Design the clockwise propeller, seen from above, for a 132 g aircraft with four rotors. It must lift 33 g at about 3,900 rpm for some 3.7 mN m, and 0.55 N at full throttle.

Take the top of the shaft as zero. The shaft is 2.8 mm across, with two flats 2.0 mm apart over its top 7.5 mm. A 1.3 mm hole crosses it at right angles to the flats, 3.5 mm down, for a tapping screw 1.2 × 5.

Neighbouring rotor axes are 182 mm away, and a guard rim stands 88.8 mm from the axis. The body below rises to 3.5 mm under zero at 75 mm radius. Nothing may stand more than 20 mm above zero.

Blades will hit walls and curtains, and the customer changes them with a screwdriver. 200,000 a year.

Hover power falls as the disc grows, so I go out to 74.5 mm radius, 14 mm short of the guard. The blades run 3 to 9 mm above the shaft's end, clear of the body.

Polypropylene bends where a stiffer plastic would snap. Each blade is 22 mm in chord near the hub and under 12 at the tip, pitched at about 14° falling to 12.5°. It has a round nose, and a tail that thins to 0.3 mm. It is 0.9 mm thick at the root. Half of 0.55 N acting 38 mm further out gives about 3.5 MPa there, taken as a flat plate, so knocks matter more than lift.

The hub's bore fits the flats with 0.05 mm of play, so they carry the torque and not the screw. It ends on the shaft's top, which lines up the cross holes. Two flats outside, 5.6 mm apart, seat the screw's head. It is injection moulded in one piece.

CAD program (build123d, mm):

```python
"""Propeller A. Turns clockwise. Heights are above the floor: the brief's zero, the shaft's top, lies at z = 70."""

import functools
import math
from build123d import *

DRAFT = 0.75
LEAD_IN = 0.4
SHAFT_TOP = 70
STEM_D = 2.8
CROSS_Z = 66.5
FLATS = 2
HUB_PLAY = 0.05
PROP_TOP, HUB_Z, HUB_D, HUB_HOLE = 79, 63, 5.4, 1.2
BLADE_NOSE, BLADE_TAIL, EDGE = (0.8, 0.1), (2.4, 1.2), 0.3
HUB_FLAT, CROSS_PILOT, CROSS_BOSS = 2.8, 1, 2.8
BLADE_ROOT = [(0, 6.5, 78.2, -6.5, 78.2, 0, 1.3), (4.7, 7.1, 78.3, -7.2, 77.2, 0.25, 1.2), (9.3, 7.5, 78.3, -10.6, 75.2, 0.65, 1), (14, 7.5, 78.3, -14.3, 73, 1.05, 0.9)]
BLADE = [BLADE_ROOT[-1], (44, 6.2, 78, -10.5, 73.9, 0.8, 0.75), (74.6, 4.7, 77.5, -6.6, 75, 0.5, 0.75)]
UP = (Align.CENTER, Align.CENTER, Align.MIN)
CUT = Mode.SUBTRACT


def boss(d, root, tip, mode=Mode.ADD, draft=DRAFT):
    """A drafted boss, pin or hole along z, d across at its tip."""
    radii = (d / 2 + abs(tip - root) * math.tan(math.radians(draft)), d / 2)
    with Locations((0, 0, min(root, tip))):
        if draft:
            Cone(*(radii if tip > root else radii[::-1]), abs(tip - root), align=UP, mode=mode)
        else:
            Cylinder(d / 2, abs(tip - root), align=UP, mode=mode)


def bore(d, z0, z1):
    boss(d, z0, z1, CUT, 0)


def pad(corners, root, tip, mode=Mode.ADD, draft=DRAFT, radius=0):
    """A drafted rib, pad or pocket along z, with these corners at its root."""
    face = Face(Wire.make_polygon([(x, y, root) for x, y in corners]))
    face = face.fillet_2d(radius, face.vertices()) if radius else face
    face = face if face.normal_at().Z * (tip - root) > 0 else -face
    add(Solid.extrude_taper(face, (0, 0, tip - root), draft) if draft else Solid.extrude(face, (0, 0, tip - root)), mode=mode)


def span(x0, x1, y0, y1):
    return [(x0, y0), (x1, y0), (x1, y1), (x0, y1)]


def about(length, width):
    return span(-length / 2, length / 2, -width / 2, width / 2)


def on_blade(row, share, lift=0):
    """A point `lift` above a section's camber line, this share of the chord from its +y end."""
    x, y0, z0, y1, z1, camber, _ = row
    return Vector(x, y0 + share * (y1 - y0), z0 + share * (z1 - z0) + 4 * share * (1 - share) * camber + lift)


def arch(row, first=0, last=1, lift=0):
    a, middle, b = (on_blade(row, share, lift) for share in (first, (first + last) / 2, last))
    return Edge.make_bezier(a, middle * 2 - (a + b) / 2, b)


def blade_section(row):
    """Nose and tail change sides across the hub."""
    x, y0, _, y1, *_, thick = row
    ahead = min((1 + x / BLADE[0][0]) / 2, 1)
    (first, turn), (last, back) = ([(share * nose + (1 - share) * tail) / (y0 - y1) for nose, tail in zip(BLADE_NOSE, BLADE_TAIL)] for share in (ahead, 1 - ahead))
    edges = [Edge.make_line(on_blade(row, end, -EDGE / 2), on_blade(row, end, EDGE / 2)) for end in (0, 1)]
    for land, full in ((EDGE / 2, thick / 2), (-EDGE / 2, -thick / 2)):
        edges += [Edge.make_bezier(on_blade(row, 0, land), on_blade(row, turn, full), on_blade(row, first, full)), arch(row, first, 1 - last, full),
                  Edge.make_bezier(on_blade(row, 1 - last, full), on_blade(row, 1 - back, full), on_blade(row, 1, land))]
    return Wire(edges)


def across_hub(rows):
    """The other blade's sections, then this one's."""
    return [(-x, -y1, z1, -y0, z0, camber, thick) for x, y0, z0, y1, z1, camber, thick in rows[:0:-1]] + rows


def hub_bore():
    """It fits the stem's flats and ends on the shaft's top, which lines up the holes for the cross screw."""
    with BuildPart() as room:
        for z, more in ((HUB_Z, HUB_PLAY + LEAD_IN), (HUB_Z + LEAD_IN, HUB_PLAY + 0.05), (SHAFT_TOP, HUB_PLAY)):
            with BuildSketch(Plane.XY.offset(z)):
                Circle((STEM_D + more) / 2)
                Rectangle(2 * STEM_D, FLATS + more, mode=Mode.INTERSECT)
        loft(ruled=True)
    return room.part


@functools.cache
def make_propeller_b():
    """Turns anticlockwise, seen from above."""
    grow = 2 * (BLADE_ROOT[0][2] - CROSS_Z) * math.tan(math.radians(DRAFT))
    with BuildPart() as blade:
        add(Solid.make_loft([blade_section(row) for row in BLADE]))
        tip, leading, _, trailing, *_ = BLADE[-1]
        pad([(-20, trailing - 30), (tip - 0.1, trailing + 0.3), (tip - 0.1, leading - 0.2), (-20, leading + 30)], HUB_Z, PROP_TOP + 1, Mode.INTERSECT, 0, 3)
    with BuildPart() as propeller:
        add(Solid.make_loft([blade_section(row) for row in across_hub(BLADE_ROOT)]))
        with PolarLocations(0, 2):
            add(blade.part)
        boss(HUB_D, BLADE_ROOT[0][2], HUB_Z)
        boss(HUB_D - 1.6, BLADE_ROOT[0][2], PROP_TOP, draft=30)
        # Two flats seat the cross screw
        pad(about(CROSS_BOSS + grow, 2 * HUB_FLAT + grow), BLADE_ROOT[0][2], HUB_Z)
        add(hub_bore(), mode=CUT)
        boss(HUB_HOLE, HUB_Z, PROP_TOP, CUT)
        with Locations(Pos(0, 0, CROSS_Z) * Rot(-90, 0, 0)):
            bore(CROSS_PILOT, -HUB_D, HUB_D)
    return propeller.part


with BuildPart() as propeller:
    add(make_propeller_b())
    mirror(about=Plane.XZ, mode=Mode.REPLACE)

result = propeller.part
```
